Forty of these a year close off the air behind a 50 mm loudspeaker, so that it plays only forwards. Take the loudspeaker's axis and the back of its frame as datum. The frame is 53 mm square with four M3 clearance holes on a 42 mm square. Its basket is 45 mm across at the frame, its magnet reaches 23 mm back, and its terminals sit 19.5 mm above the axis and need a way out for two 1.3 mm wires. A 2 mm foam gasket goes between frame and box and should end up 1.4 mm thick. M3 × 45 screws come from behind, through box and frame, into inserts that start 2 mm ahead of the datum. A circuit board's edge lies 41 mm behind the datum, and screw heads must clear it too.

An airtight box with four long screws through it suits filament printing in ABS. It prints on its back with the open side up, so it needs no support, and at full fill the walls don't leak through voids.

The box is 56 mm square and 36 mm deep. With 1.4 mm of gasket and a 3 mm screw head it reaches 40.4 mm, just short of the board. The 4 mm side walls and 3 mm back leave about 68 ml before the magnet, which clears the back by 11 mm.

The screws run in 11 mm columns that merge with the corners, so their holes never open into the air space. The columns stay 1.7 mm clear of the basket.

On each column a 7 mm stop stands 1.4 mm proud. The frame lands on these stops, so the foam is squeezed by 30% however hard the screws are turned.

A 3.5 mm hole level with the terminals lets the wires out, and is stopped with silicone afterwards.

CAD program (build123d, mm):

```python
"""Speaker box, from the middle of its open front, which lies 1.4 mm behind the back of the loudspeaker's frame; y runs backward and z up."""

from build123d import *

SPEAKER_PITCH = 42
SPEAKER_TERMINAL = 19.5  # above its axis
FOAM_STOP = 1.4
FOAM_STOP_D = 7
BOX_W, BOX_D, BOX_WALL = 56, 36, 4
M3_CLEAR = 3.4
DOWN = (Align.CENTER, Align.CENTER, Align.MAX)


def square(pitch, at=(0, 0)):
    return [(at[0] + x * pitch / 2, at[1] + y * pitch / 2) for x in (-1, 1) for y in (-1, 1)]


def front(y):
    """Sketch plane at y with x across and z up; it extrudes forward."""
    return Plane.XZ.offset(-y)


holes = square(SPEAKER_PITCH)
with BuildPart() as box:
    with BuildSketch(Plane.XZ):
        RectangleRounded(BOX_W, BOX_W, 2)
    extrude(amount=-BOX_D)
    with BuildSketch(Plane.XZ):
        Rectangle(BOX_W - 2 * BOX_WALL, BOX_W - 2 * BOX_WALL)
        with Locations(holes):
            Circle(5.5, mode=Mode.SUBTRACT)
    extrude(amount=3 - BOX_D, mode=Mode.SUBTRACT)
    with Locations([front(-FOAM_STOP) * Pos(p) for p in holes]):
        Cylinder(FOAM_STOP_D / 2, FOAM_STOP, align=DOWN)
        Hole(M3_CLEAR / 2)
    with Locations(Plane.XZ * Pos(0, SPEAKER_TERMINAL)):  # way for the lead, stopped with silicone once it is through
        Cylinder(1.75, BOX_D, align=DOWN, mode=Mode.SUBTRACT)

result = box.part
```
